- Carries a battery circuit's plus current from a contactor's pole down to the terminals on an insulating panel.
- Datum: the contactor's centre; y along the panel, heights from its face.
- The pole is an M6 thread at y = 13.5, height 65.
- Two M6 pillars stand at y = 50, 10.5 mm either side of the middle, height 15. At one end of the contactor only one of them is present; one part should serve both ends.
- The contactor's body reaches y = 30. Its foot screw, at y = 36, is 9 mm high.
- A relay board's M3 spacer stands on the link at y = 25 and draws its supply there.
- Minus conductors begin 24 mm from the middle on either side.
- 90 A hovering, 180 A at full throttle, 240 A peak. Indoors.
- Eighty a year.

The two terminal levels are 50 mm apart, so the conductor has to step. A copper strip, cut by laser and folded twice, does that without a joint in the current path, and tin keeps the contact faces clean.

It is 34 mm wide and 2.5 thick. That covers both pillars and leaves 7 mm of air to the minus conductors on each side. The 85 mm² section carries 180 A at 2.1 A/mm²; beside the pole's hole it is 68 mm² and 2.6 A/mm².

The upright web stands at y = 35, which leaves nearly 4 mm to the contactor's body. The lower flange passes 6 mm above the foot screw.

All three M6 holes are 6.6 mm. Both lower ones are always cut, so the same piece fits either end. An M3 thread in the top flange takes the board's spacer directly, without a loose wire.

The model, in OpenSCAD:

```openscad
// Contactor link. Steps down from a contactor's pole to the socket, or to both fuses; the relay board's spacer stands in its small hole.

$fn = 96;
eps = 0.01;

SIDES = [-1, 1];
CLEAR_6 = 6.6;  // clearance hole
POLE = 21;
LINK_REACH = 50;
INSERT_H = 15;
WIDE_LINK_W = 34;
LINK_END = 7.5;
LUG_T = 2.5;
CONTACTOR_TOP = 65;
CONTACTOR_POLE = 13.5;
LINK_WEB = 35;
TAP_Z = 25;

LINK_FOLDS = [
    [CONTACTOR_POLE - LINK_END, CONTACTOR_TOP + LUG_T / 2],
    [LINK_WEB, CONTACTOR_TOP + LUG_T / 2],
    [LINK_WEB, INSERT_H + LUG_T / 2],
    [LINK_REACH + LINK_END, INSERT_H + LUG_T / 2]
];
LINK_HOLES = [
    [0, CONTACTOR_POLE, CONTACTOR_TOP],
    for (s = SIDES) [s * POLE / 2, LINK_REACH, INSERT_H]
];

function direction(a, b) = (b - a) / norm(b - a);
function left(u) = [-u[1], u[0]];

// The arc round a square fold at p, from direction u to direction v, on side s of the sheet.
function fold(p, u, v, s, thickness, radius) =
    let (
        turn = sign(u[0] * v[1] - u[1] * v[0]),
        middle_r = radius + thickness / 2,
        r = middle_r - s * turn * thickness / 2,
        centre = p + (v - u) * middle_r,
        steps = ceil($fn / 4)
    )
    [for (i = [0 : steps]) let (a = 90 * i / steps) centre + r * (u * sin(a) - v * cos(a))];

// One face of the sheet, from end to end.
function strip_side(points, s, thickness, radius) =
    let (
        n = len(points),
        u = [for (i = [0 : n - 2]) direction(points[i], points[i + 1])]
    )
    [
        points[0] + s * thickness / 2 * left(u[0]),
        for (i = [1 : n - 2]) each fold(points[i], u[i - 1], u[i], s, thickness, radius),
        points[n - 1] + s * thickness / 2 * left(u[n - 2])
    ];

// The sheet's edge, folded square, from the corners of its middle line.
module bent_strip(thickness, points, radius) {
    a = strip_side(points, 1, thickness, radius);
    b = strip_side(points, -1, thickness, radius);
    polygon(concat(a, [for (i = [len(b) - 1 : -1 : 0]) b[i]]));
}

module hole(d) {
    translate([0, 0, -eps])
        cylinder(d = d, h = LUG_T + 2 * eps);
}

difference() {
    rotate([90, 0, 90])
        linear_extrude(WIDE_LINK_W, center = true)
            bent_strip(LUG_T, LINK_FOLDS, LUG_T);
    for (p = LINK_HOLES)
        translate(p)
            hole(CLEAR_6);
    translate([0, TAP_Z, CONTACTOR_TOP])
        hole(3);
}
```
